Design the joint between a drone's landing strut and its skid. The skid is a 12 mm carbon tube; the strut, a 14 mm carbon tube, stands square on it and ends 8 mm above the skid's axis. Square to both tubes, the skid has a 1.7 mm pilot hole at the strut's axis for a 2.2 mm tapping screw that places the joint. The joint stays on the skid for good, but the strut must come out with a hand tool. A foam sleeve 32 mm in diameter begins 15 mm along the skid from the strut's axis. Hard landings put 80 N through each joint, on wet grass and gravel. The yearly need is 400.

Two crossing bores and a clamp would take several set-ups to mill, and 400 a year do not pay for a mould, so I print it in PA12 powder. The barrel on the skid is 18 mm across and 20 mm long, which leaves 5 mm to the foam. A flat seat 5.5 mm across takes the tapping screw's head, and glue fills the 0.2 mm play.

The strut stands on a floor 1.9 mm thick, in a socket 26 mm deep with 1.65 mm walls. A 1.5 mm slit starts 12 mm above the skid's axis and leaves the socket's foot whole. An M3 screw and nut close it 5 mm below the rim, where the walls give most easily.

The part in OpenSCAD (millimetres):

```openscad
// Skid tee.

$fn = 96;
eps = 0.01;

m3_clear = 3.4;
tapping_pilot = 1.7;  // for tapping screws 2.2
lead_in = 0.5;
strut_d = 14;
skid_d = 12;
tee_d = 18;
tee_l = 20;
tee_socket_d = 17.5;
tee_h = 34;
tee_floor = 8;
tee_play = 0.2;
tee_chamfer = 0.8;
tee_ear_w = 10;
tee_ear_d = 9;
tee_screw_y = 12;
tee_screw_z = 29;
tee_slit = 1.5;
tee_seat_d = 5.5;  // under the screw that pins a tee on its skid
bore = strut_d + tee_play;

// A solid turned about z from [diameter, z] corners.
module spun(profile) {
    rotate_extrude()
        polygon([for (p = profile) [p[0] / 2, p[1]]]);
}

module sleeve() {
    rotate([0, 90, 0])
        spun([
            [0, -tee_l / 2],
            [tee_d - 2 * tee_chamfer, -tee_l / 2],
            [tee_d, -tee_l / 2 + tee_chamfer],
            [tee_d, tee_l / 2 - tee_chamfer],
            [tee_d - 2 * tee_chamfer, tee_l / 2],
            [0, tee_l / 2]
        ]);
}

module socket() {
    spun([
        [0, 0],
        [tee_socket_d, 0],
        [tee_socket_d, tee_h - lead_in],
        [tee_socket_d - 2 * lead_in, tee_h],
        [0, tee_h]
    ]);
}

module ear() {
    rotate([90, 0, 90])
        linear_extrude(tee_ear_w, center = true)
            hull()
                for (y = [tee_screw_y - tee_ear_d, tee_screw_y])
                    translate([y, tee_screw_z])
                        circle(d = tee_ear_d - 1);
}

module strut_bore() {
    spun([
        [0, tee_floor],
        [bore, tee_floor],
        [bore, tee_h - lead_in],
        [bore + 2 * lead_in, tee_h],
        [bore + 2 * lead_in, tee_h + eps],
        [0, tee_h + eps]
    ]);
}

difference() {
    union() {
        sleeve();
        socket();
        ear();
        rotate([90, 0, 0])
            cylinder(d = tee_seat_d, h = tee_d / 2 + lead_in);
    }
    rotate([90, 0, 0])
        cylinder(d = tapping_pilot, h = tee_d);
    rotate([0, 90, 0])
        cylinder(d = skid_d + tee_play, h = 2 * tee_l, center = true);
    strut_bore();
    translate([0, tee_screw_y, tee_screw_z])
        rotate([0, 90, 0])
            cylinder(d = m3_clear, h = tee_ear_w + 2 * eps, center = true);
    translate([-tee_slit / 2, 0, tee_floor + 4])
        cube([tee_slit, 2 * tee_screw_y, tee_h]);
}
```
